- The part is the upper flange of a breaker arm's last box section, between wrist and heel.
- Positions are from the elbow pin at (0, 0); the wrist pin is at (3935, 0), y towards the back.
- At the wrist it ends over a cross tube of 180 mm diameter, which has up to 1.5 mm of play. At the heel it meets another plate at (−20, 705).
- Side plates, 20 mm thick and 300 mm apart inside, take its line.
- The wrist cylinder pivots at (1600, 540) on lugs whose feet need a flat from x = 1200 to 1900. Its eye has a 95 mm radius. It pushes with up to 462 kN and pulls with up to 316 kN.
- At x = 700 the section bends with 490 kN·m, either way; the opposite flange is at y = −151.
- Inside the box, 12 mm diaphragms back it at x = 1210 and 1875, behind the ends of the lugs, and at x = 2700.
- Hammer shocks, outdoor use; six a year.

The heel must stand high at y = 705 while the wrist end stays slim, so the plate rises towards the heel. A straight run from the wrist to about x = 770 carries the cylinder's lugs on a true flat. It passes 160 mm below the cylinder's pin, which leaves 65 mm under the eye. Two gentle bends, 15° up and 13° back, then bring the plate to the heel. Both have a 500 mm radius.

It is one strip of S355, 15 mm thick and 300 mm wide, cut and bent, with no seam across the stressed flange. At x = 700 the box is 640 mm deep and sees 490 kN·m / 5.5 × 10⁶ mm³, about 90 MPa.

As drawn, the bends are too weak, because nothing backs them between the side plates. The flange's 400 kN, turned through 15°, pushes or pulls the plate square to its face with about 105 kN; a strip 132 mm long, clamped only at the side plates, would bend at about 530 MPa, and S355 yields at 355. The flat plate beside the bend takes a share, but not enough to spare the corner seams under hammer shocks. So the designer of the box's diaphragms is asked for two more, 12 mm thick and 300 mm wide: one at x = 700, 607 mm high, and one at x = 250, 764 mm high, each welded to this plate and to both side plates. The sharper bend then reaches 66 mm to either side of its diaphragm. Even as a cantilever, with no help from the side plates, it bends at about 155 MPa, or 245 with the box's own 90. This plate needs no change for them, but it relies on both, and the box must not be made without them.

At the wrist the strip stops where it is tangent to the cross tube, its inner face 0.75 mm off it; the weld closes that gap. The heel end stops short of the corner, to leave a V for the seam.

CAD program (build123d, mm):

```python
"""Stick back."""

import math
from collections import namedtuple
from build123d import *

Around = namedtuple("Around", "centre r")
Leg = namedtuple("Leg", "start end way turn radius")
ORIGIN = (0, 0)
STICK_LENGTH = 3935
LUG = 40
WELD_GAP = 0.5
SLIP = 1.5
BOOM_WIDTH = 580
BOOM_SIDE = 20
BOOM_FLANGE = 20
FOOT_TUBE_D = 280
BOOM_BOX = [Around(ORIGIN, (FOOT_TUBE_D + SLIP) / 2 + BOOM_FLANGE), (60, -330, 220), (2330, -50, 400),
            (4305, -285), (4305, 290), (2630, 1115, 700), (600, 685, 700)]
BOOM_DIAPHRAGMS = (800, 1490, 2250, 2850, 3110)
JIB_WIDTH = 480
JIB_SIDE = 20
JIB_FLANGE = 20
JIB_TUBE_D = 240
JIB_BOX = [Around(ORIGIN, (JIB_TUBE_D + SLIP) / 2 + JIB_FLANGE), (330, -200, 200), (4040, -200), (3980, 200),
           (2350, 410, 2000), (660, 505, 700)]
JIB_DIAPHRAGMS = (410, 1245, 1970, 3050)
STICK_WIDTH = 340
STICK_SIDE = 20
STICK_FLANGE = 15
TIP_TUBE_D = 180
STICK_TIP = (STICK_LENGTH, 0)
STICK_BOX = [(-150, -125, 110), (3115, -225, 300), (3545, -170), Around(STICK_TIP, (TIP_TUBE_D + SLIP) / 2 + STICK_FLANGE),
             (700, 485, 500), (250, 665, 500), (-20, 705), (-235, 425), (-165, 215, 150)]
STICK_DIAPHRAGMS = (1210, 1875, 2700)


def polar(r, angle, about=ORIGIN):
    return (about[0] + r * math.cos(math.radians(angle)), about[1] + r * math.sin(math.radians(angle)))


def heading(a, b):
    return math.degrees(math.atan2(b[1] - a[1], b[0] - a[0]))


def course(nodes, closed=True):
    """The straight legs of an outline; each is followed by a turn (degrees, left positive) of some radius."""
    spots = [(n.centre, n.r) if isinstance(n, Around) else (n[:2], 0) for n in nodes]
    lines = []
    for (a, ra), (b, rb) in zip(spots, spots[1:] + spots[:closed]):
        way = heading(a, b) - math.degrees(math.asin((rb - ra) / math.dist(a, b)))
        lines.append([polar(ra, way - 90, a), polar(rb, way - 90, b), way, 0, 0])
    for k in range(len(lines) - (not closed)):
        line, after, node = lines[k], lines[(k + 1) % len(lines)], nodes[(k + 1) % len(nodes)]
        if isinstance(node, Around):
            line[3:] = (after[2] - line[2]) % math.copysign(360, node.r), abs(node.r)
        else:
            line[3:] = (after[2] - line[2] + 180) % 360 - 180, node[2] if len(node) > 2 else 0
            trim = line[4] * math.tan(math.radians(abs(line[3]) / 2))
            line[1], after[0] = polar(-trim, line[2], line[1]), polar(trim, after[2], after[0])
    return [Leg(*line) for line in lines]


def run_of(box, first, count, thick):
    """So many legs of a box's outline as one plate; at a sharp corner it stops short, leaving a V for the weld."""
    legs = course(box)
    run = [legs[(first + k) % len(legs)] for k in range(count)]
    short = lambda leg: 0 if leg.radius else thick * math.tan(math.radians(max(leg.turn, 0) / 2)) + WELD_GAP
    run[0] = run[0]._replace(start=polar(short(legs[first - 1]), run[0].way, run[0].start))
    run[-1] = run[-1]._replace(end=polar(-short(run[-1]), run[-1].way, run[-1].end), turn=0, radius=0)
    return run


def trace(legs, off=0, closed=True):
    """The lines and arcs of legs, moved off to their left."""
    at = lambda leg, point: polar(off, leg.way + 90, point)
    with BuildLine() as line:
        for leg, after in zip(legs, legs[1:] + [legs[0] if closed else None]):
            Line(at(leg, leg.start), at(leg, leg.end))
            if after and leg.radius:
                TangentArc(at(leg, leg.end), at(after, after.start), tangent=polar(1, leg.way))
    return line.line


def band(legs, thick):
    """The edge view of a bent plate whose thickness lies left of the legs."""
    across = [(p, polar(thick, leg.way + 90, p)) for leg, p in ((legs[0], legs[0].start), (legs[-1], legs[-1].end))]
    with BuildSketch() as face:
        with BuildLine():
            add([trace(legs, 0, False), trace(legs, thick, False)])
            for a, b in across:
                Line(a, b)
        make_face()
    return face.sketch


def stepped(*steps, start=0):
    """Diameters that follow each other from start, each as (diameter, up to z)."""
    return [p for (d, z), (_, before) in zip(steps, [(0, start), *steps]) for p in ((d, before), (d, z))]


def drills(holes):
    """What the drills take away; a blind hole ends in the drill's point."""
    tools = []
    for hole in holes:
        core = hole.d - hole.pitch
        side = [(hole.d, 0), (hole.d, hole.depth)]
        if hole.blind:
            side = stepped((hole.d, hole.thread), (core, hole.depth)) if hole.thread else side
            side.append((0, hole.depth + core / 2 / math.tan(math.radians(hole.point / 2))))
        with BuildPart() as tool:
            with BuildSketch(Plane.XZ):
                Polygon((0, 0), *[(d / 2, z) for d, z in side], *[(0, hole.depth)] * (not hole.blind), align=None)
            revolve(axis=Axis.Z)
        tools.append(Plane(origin=hole.at, z_dir=hole.along) * tool.part)
    return tools


def strip(legs, thick, width, holes=()):
    with BuildPart() as piece:
        extrude(band(legs, thick), width / 2, both=True)
        if holes:
            add(drills(holes), mode=Mode.SUBTRACT)
    return piece.part


Section = namedtuple("Section", "box width side flange diaphragms")
BOOM = Section(BOOM_BOX, BOOM_WIDTH, BOOM_SIDE, BOOM_FLANGE, BOOM_DIAPHRAGMS)
JIB = Section(JIB_BOX, JIB_WIDTH, JIB_SIDE, JIB_FLANGE, JIB_DIAPHRAGMS)
STICK = Section(STICK_BOX, STICK_WIDTH, STICK_SIDE, STICK_FLANGE, STICK_DIAPHRAGMS)
RUNS = {"boom belly": (BOOM, 0, 3), "boom nose": (BOOM, 3, 1), "boom back": (BOOM, 4, 3),
        "jib belly": (JIB, 0, 2), "jib nose": (JIB, 2, 1), "jib back": (JIB, 3, 3),
        "stick belly": (STICK, 7, 4), "stick chin": (STICK, 2, 1), "stick back": (STICK, 3, 3), "stick heel": (STICK, 6, 1)}


def flange_sizes(name):
    """Legs, thickness and width of a plate that lies between a box's sides; the jib's nose lies between its fork plates."""
    section, first, count = RUNS[name]
    return run_of(section.box, first, count, section.flange), section.flange, section.width - 2 * (section.side + LUG * (name == "jib nose"))


result = strip(*flange_sizes('stick back'))
```
